- The spine of a film carriage. It holds a lower and an upper shelf and hangs the whole on a lifting trolley.
- Datum: the trolley's mounting face and centreline; heights from the lower shelf's top.
- Trolley screws: four M8, 104 mm either side of centre, 340 and 495 mm up.
- The upper shelf's underside is 532 mm up. Each shelf has three M6 screws, 30 mm from the mounting face, at 118 and 25 mm to the left and 62 mm to the right.
- A 76 mm round motor hangs from the upper shelf, its axis 49 mm from the face and 126 mm to the right.
- Two cables pass through, about 310 mm up.
- A junction box, 80 x 28 x 22 mm, sits on the shelves' side: two M4 screws, 47 mm either side of centre, 165 mm up.
- Carries 55 kg including a film roll, plus a 150 N side pull.
- 300 a year.

One folded sheet does the job: a 532 mm web with a 42 mm flange at top and bottom, each lying flat on its shelf. S235 of 5 mm gives the M6 shelf screws five full turns, so the flanges are simply tapped. The M8 screws go into nuts welded on the inside. These are DIN 929 weld nuts, and their 10.5 mm centring collar sets the four holes at 10.6 mm: a plain 9 mm clearance hole is 1.5 mm too small for the collar, and the nut would not sit flat.

The web is 305 mm wide. Three windows take out nearly 3 kg that the lift would otherwise carry, and the middle one passes the cables. The bands left between and above them hold the trolley screws and a small junction box.

The upper flange would run into the motor, so it is cut away from 80 mm to the right onward, together with the top 18 mm of the web. Laser and press brake need no special tools at 300 a year, and the edges are broken before powder coating because hands reach in to thread film.

CAD program (build123d, mm):

```python
"""Carriage back: x to the right from the centreline, y up, z from the trolley's mounting face toward the shelves.

Heights count from the floor: the lower shelf's top lies at y = 1430.
"""

import math
from build123d import *

X, Y, Z = Vector(1, 0, 0), Vector(0, 1, 0), Vector(0, 0, 1)
SIDES = (-1, 1)
BELOW = (Align.CENTER, Align.CENTER, Align.MAX)


def tan(angle):
    return math.tan(math.radians(angle))


WELD_NUT_HOLE = 10.6  # takes the 10.5 centring collar of an M8 weld nut, DIN 929
PLATE_T = 8
MOUNT_X = 154
MOUNT_SCREWS = [(s * 104, z) for s in SIDES for z in (1770, 1925)]
BACK_X, BACK_T, BACK_FLANGE, BACK_YS = MOUNT_X + PLATE_T, 5, 42, (-135, 170)
BASE_Z, SHELF_T, TOP_Z = 1424, 6, 1962
BASE_TOP = BASE_Z + SHELF_T
FLANGE_SCREWS = [(BACK_X + 30, y) for y in (-118, -25, 62)]
JUNCTION_Z, JUNCTION = 1595, (80, 28, 22)
EAR = 7


def on(origin, z=Z, x=None):
    """A place: where a piece's origin lies, and the ways of its z and x."""
    z = Vector(z)
    return Location(Plane(origin, x_dir=(X if abs(z.X) < 0.9 else Y) if x is None else x, z_dir=z))


def panel(xs, ys, radius=0, mode=Mode.ADD):
    """A rectangle between two x and two y."""
    with Locations((sum(xs) / 2, sum(ys) / 2)):
        size = abs(xs[1] - xs[0]), abs(ys[1] - ys[0])
        RectangleRounded(*size, radius, mode=mode) if radius else Rectangle(*size, mode=mode)


def block(xs, ys, zs, mode=Mode.ADD):
    with Locations((sum(xs) / 2, sum(ys) / 2, sum(zs) / 2)):
        Box(*(abs(b - a) for a, b in (xs, ys, zs)), mode=mode)


def bore(d, place, depth):
    """A hole that goes into the face at a place."""
    with Locations(place):
        Cylinder(d / 2, depth, align=BELOW, mode=Mode.SUBTRACT)


def folded(points, thick, inside):
    """The section of a bent sheet along its middle line; inside is the bend radius, or one for each bend."""
    points = [Vector(*p) for p in points]
    ways = [(b - a).normalized() for a, b in zip(points, points[1:])]
    radii = inside if isinstance(inside, list) else [inside] * len(ways)
    edges, ends = [], []
    for side in (thick / 2, -thick / 2):
        at = points[0] + Z.cross(ways[0]) * side
        ends.append(at)
        for corner, a, b, radius in zip(points[1:], ways, ways[1:], radii):
            hand, middle = math.copysign(1, a.cross(b).Z), radius + thick / 2
            start = corner - a * middle * tan(a.get_angle(b) / 2)
            centre = start + Z.cross(a) * hand * middle
            arc = [centre - Z.cross(way) * (hand * middle - side) for way in (a, (a + b).normalized(), b)]
            edges += [Edge.make_line(at, arc[0]), Edge.make_three_point_arc(*arc)]
            at = arc[2]
        ends.append(points[-1] + Z.cross(ways[-1]) * side)
        edges.append(Edge.make_line(at, ends[-1]))
    face = Face(Wire([*edges, Edge.make_line(ends[0], ends[2]), Edge.make_line(ends[1], ends[3])]))
    return face if face.normal_at().Z > 0 else -face


JUNCTION_SCREWS = [(s * (JUNCTION[0] / 2 + EAR), JUNCTION_Z) for s in SIDES]

mid, tip, (left, right) = BACK_T / 2, BACK_FLANGE, BACK_YS
with BuildPart() as back:
    with BuildSketch(Plane.YZ.offset(left)):
        add(folded([(BASE_TOP + mid, tip), (BASE_TOP + mid, mid), (TOP_Z - mid, mid), (TOP_Z - mid, tip)], BACK_T, BACK_T + 1))
    extrude(amount=right - left)
    block((80, right), (TOP_Z - 18, TOP_Z), (0, tip), Mode.SUBTRACT)  # room for the film motor
    with BuildSketch():
        for zs in ((1475, 1580), (1610, 1750), (1795, 1900)):
            panel((left + 45, right - 45), zs, 15)
        with Locations(*MOUNT_SCREWS):
            Circle(WELD_NUT_HOLE / 2)
        with Locations(*JUNCTION_SCREWS):
            Circle(4 / 2)
    extrude(amount=BACK_T, mode=Mode.SUBTRACT)
    for x, y in FLANGE_SCREWS:
        for z, way in ((BASE_TOP, -Y), (TOP_Z, Y)):
            bore(6, on((y, z, x - BACK_X), way), BACK_T)

result = back.part
```
